This part closes a small robot's head from behind and comes off when the eyes need service. Datum: middle of the head's underside; y back, z up, mm.

The front half ends on the plane y 11, and the two must look like one body there:
- 44 wide from z 8 to 42, narrowing to 38 at the floor, z 0, and to a flat 14 wide at z 47; walls 2 thick.
- A round ear on each side, 17 across at z 25.5 and 3 proud, is cut in half by the seam.

Inside the front half, a post at x 0, z 32 ends at y -11 and takes a 2 mm self-tapping screw, 8 long with a 3.8 head. An eye board below it reaches up to z 27.5.

One screwdriver must be enough, the seam must not shift in a fall, and the finish is in colour. 2,000 a year.

The only thread to pull on is 22 mm in front of the seam, so the fastening shapes this part. A tube runs from the back wall right through the head to that post. It is 7.6 mm across at its tip, which leaves 0.7 mm above the eye board. Inside it a 5 mm well takes screw and driver, and the head bears on a floor 1.5 mm thick.

One screw in the middle can't keep the seam in line. Two ribs on each side therefore reach 3 mm past it and slip into the front half with 0.05 mm of play. They bear on upright walls, so they stop it sideways only. Up and down they alone would miss the need: once the clamped screw slips, its 2.3 mm hole lets the seam shift 0.15 mm each way, and more as the long tube bends. Three more ribs with the same reach and play therefore stop it there, one under the crown at x 0 and two on the floor at x 15 and -15.

The shell is moulded in ABS and painted. It narrows from 44 mm at the seam toward the nape, so it draws straight off the mould, and the grooves across the ears run along the pull. Tube and well taper by 0.6 degrees, and a pin in the cavity forms the well.

CAD program (FreeCAD, mm):

```python
"""Rear shell."""

import math
import FreeCAD as App
import Part
from FreeCAD import Vector

HELMET_WALL, HELMET_SEAM, HELMET_DRAFT = 2, 11, 1  # the shells part across the ears, where the helmet is widest
BROW_BEVEL = (36.5, 2.5)  # where it leaves the face, and how far back it reaches
FACE_Y, BROW_Z, CROWN_Z, CROWN_HALF, HELMET_HALF, TEMPLE_Z, JAW_Z = -25, 39.5, 47, 7, 22, 42, 8
CHEEK, NAPE = (18.5, -13), (36, 29)
FACE_FACETS = [  # three corners of each flat
    [(0, FACE_Y, 0), (9.5, FACE_Y, 0), (0, FACE_Y, BROW_Z)],
    [(9.5, FACE_Y, 0), (CROWN_HALF, FACE_Y, BROW_Z), (*CHEEK, 20)],
    [(*CHEEK, 0), (*CHEEK, BROW_Z), (HELMET_HALF, HELMET_SEAM, 0)],
    [(0, FACE_Y, BROW_BEVEL[0]), (CROWN_HALF, FACE_Y, BROW_BEVEL[0]), (0, FACE_Y + BROW_BEVEL[1], BROW_Z)],
    [(0, FACE_Y, BROW_Z), (0, HELMET_SEAM, CROWN_Z), (CROWN_HALF, HELMET_SEAM, CROWN_Z)],
    [(CROWN_HALF, FACE_Y, BROW_Z), (CROWN_HALF, HELMET_SEAM, CROWN_Z), (HELMET_HALF, HELMET_SEAM, TEMPLE_Z)],
    [(*CHEEK, JAW_Z), (HELMET_HALF, HELMET_SEAM, JAW_Z), (19, HELMET_SEAM, 0)],
    [(0, HELMET_SEAM, 0), (19, HELMET_SEAM, 0), (0, FACE_Y, (HELMET_SEAM - FACE_Y) * math.tan(math.radians(HELMET_DRAFT)))],
]
REAR_FACETS = [
    [(HELMET_HALF, HELMET_SEAM, 0), (HELMET_HALF, HELMET_SEAM, CROWN_Z), (20.5, NAPE[0], 0)],
    [(0, HELMET_SEAM, CROWN_Z), (CROWN_HALF, HELMET_SEAM, CROWN_Z), (0, 35, 43)],
    [(CROWN_HALF, HELMET_SEAM, CROWN_Z), (HELMET_HALF, HELMET_SEAM, TEMPLE_Z), (CROWN_HALF, 35, 43)],
    [(0, 35, 43), (0, *NAPE), (CROWN_HALF, *NAPE)],
    [(0, *NAPE), (CROWN_HALF, *NAPE), (0, 26, 6)],
    [(0, HELMET_SEAM + 3, 0), (19, HELMET_SEAM + 3, 0), (0, 26, 6)],
    [(0, HELMET_SEAM, 0), (19, HELMET_SEAM, 0), (0, NAPE[0], (NAPE[0] - HELMET_SEAM) * math.tan(math.radians(HELMET_DRAFT)))],
    [(HELMET_HALF, HELMET_SEAM, JAW_Z), (19, HELMET_SEAM, 0), (20.5, NAPE[0], JAW_Z)],
]
EAR_Z, EAR_D, EAR_RISE = 25.5, 17, 3
GROOVE_W, GROOVE_DEEP = 0.8, 0.3
EAR_GROOVES, NAPE_GROOVE = (EAR_Z - 2, EAR_Z + 2), 35.5  # the ears' grooves run level, along the mould's pull
HELMET_SCREW_Z, HELMET_SCREW_Y = 32, -11


def outline(y, *corners):
    """A closed polygon through (x, z) corners, square to the y axis."""
    points = [Vector(x, y, z) for x, z in corners]
    return Part.makePolygon(points + points[:1])


def both_sides(shape):
    """The shape and its mirror image across the helmet."""
    return shape.fuse(shape.mirror(Vector(0, 0, 0), Vector(1, 0, 0)))


def facet_plane(corners, side=1):
    """A point on one of the helmet's flats and its normal, facing out."""
    a, b, c = (Vector(side * x, y, z) for x, y, z in corners)
    normal = (b - a).cross(c - a)
    normal.normalize()
    return a, normal if normal.dot(a - Vector(0, 5, 24)) > 0 else normal * -1


def outside(corners, side=1, inset=0):
    """A large block that reaches outwards from `inset` under a flat."""
    point, normal = facet_plane(corners, side)
    return Part.makeCylinder(200, 200, point - normal * inset, normal)


def helmet_form(way, inset=0):
    """The faceted body before the seam (way -1) or behind it (way 1), `inset` under the outer faces."""
    form = Part.makeBox(60, 50, 70, Vector(-30, HELMET_SEAM + way * 25 - 25, CROWN_Z / 2 - 35))
    for corners in REAR_FACETS if way > 0 else FACE_FACETS:
        for side in (1, -1) if abs(facet_plane(corners)[1].x) > 0.01 else (1,):
            form = form.cut(outside(corners, side, inset))
    return form.makeFillet(0.8, [e for e in form.Edges if abs(e.CenterOfMass.y - HELMET_SEAM) > 0.01])


def ear_domes(way, inset=0):
    """The halves of both round ear bosses that lie on one shell."""
    rim, foot = EAR_D / 2 - inset, HELMET_HALF - 1.5 - inset
    top = HELMET_HALF + EAR_RISE - inset
    rise, reach = top - (foot + 2.6), rim - 0.5
    radius = (rise ** 2 + reach ** 2) / (2 * rise)
    half_angle = math.asin(reach / radius) / 2
    apex = Vector(top, HELMET_SEAM, EAR_Z)
    shoulder = Vector(foot + 2.6, HELMET_SEAM, EAR_Z + reach)
    middle = Vector(top - radius + radius * math.cos(half_angle), HELMET_SEAM, EAR_Z + radius * math.sin(half_angle))
    sides = Part.makePolygon([apex, Vector(foot, HELMET_SEAM, EAR_Z), Vector(foot, HELMET_SEAM, EAR_Z + rim), shoulder])
    dome = Part.Arc(shoulder, middle, apex).toShape()
    profile = Part.Face(Part.Wire(sides.Edges + [dome]))
    return both_sides(profile.revolve(Vector(0, HELMET_SEAM, EAR_Z), Vector(-way, 0, 0), 180))


def helmet_room(way):
    return helmet_form(way, HELMET_WALL).fuse(ear_domes(way, HELMET_WALL)).removeSplitter()


def post(x, z, y0, y1, d):
    """A moulded post or core pin along y, d across at its tip y1, with 0.6 degrees of draft."""
    grown = abs(y1 - y0) * math.tan(math.radians(0.6))
    return Part.makeCone(d / 2 + grown, d / 2, abs(y1 - y0), Vector(x, y0, z), Vector(0, y1 - y0, 0))


def ear_grooves(way):
    """Two across each ear boss."""
    length = 2 * EAR_RISE - 2.6
    grooves = Part.makeCompound([
        Part.makeBox(length, EAR_D, GROOVE_W,
                     Vector(HELMET_HALF + EAR_RISE - length / 2, HELMET_SEAM - EAR_D / 2, z - GROOVE_W / 2))
        for z in EAR_GROOVES
    ])
    return both_sides(grooves.cut(ear_domes(way).translated(Vector(-GROOVE_DEEP, 0, 0))))


def screw_well():
    return post(0, HELMET_SCREW_Z, NAPE[0] + 1, HELMET_SCREW_Y + 1.5, 5)


ribs = []  # their ends locate the face shell
for z in (14, 36):
    tip = outline(HELMET_SEAM - 3, (17.6, z - 0.45), (19.55, z - 0.45), (19.55, z + 0.45), (17.6, z + 0.45))
    root = outline(NAPE[0], (17, z - 0.75), (22, z - 0.75), (22, z + 0.75), (17, z + 0.75))
    ribs.append(both_sides(Part.makeLoft([tip, root], True)))
for x, z in ((0, 43.8), (15, 2.8), (-15, 2.8)):  # under the crown and on the floor, against a shift up or down; they run out in the sloping walls
    sections = []
    for y, grow in ((HELMET_SEAM - 3, 0), (30, 0.25)):
        w, h = 0.45 + grow, 1.5 + grow
        sections.append(outline(y, (x - w, z - h), (x + w, z - h), (x + w, z + h), (x - w, z + h)))
    ribs.append(Part.makeLoft(sections, True))
ribs = Part.makeCompound([solid for rib in ribs for solid in rib.Solids])
ribs = ribs.common(helmet_form(1, HELMET_WALL / 2).fuse(helmet_form(-1, HELMET_WALL + 0.05)))

# from above each ear to the nape
creases = Part.makeBox(8, NAPE[0], GROOVE_W, Vector(HELMET_HALF - 4, HELMET_SEAM, NAPE_GROOVE - GROOVE_W / 2))
creases = both_sides(creases.common(outside(REAR_FACETS[0], inset=GROOVE_DEEP)))

shell = helmet_form(1).fuse(ear_domes(1)).removeSplitter()
shell = shell.cut(creases).cut(ear_grooves(1))
shell = shell.cut(helmet_room(1))
shell = shell.fuse(ribs).removeSplitter()
shell = shell.fuse(post(0, HELMET_SCREW_Z, NAPE[0] - 1.5, HELMET_SCREW_Y, 7.6)).removeSplitter()
shell = shell.cut(screw_well()).cut(post(0, HELMET_SCREW_Z, HELMET_SCREW_Y + 2, HELMET_SCREW_Y - 1, 2.3))

result = shell.removeSplitter()
Part.show(result)
```
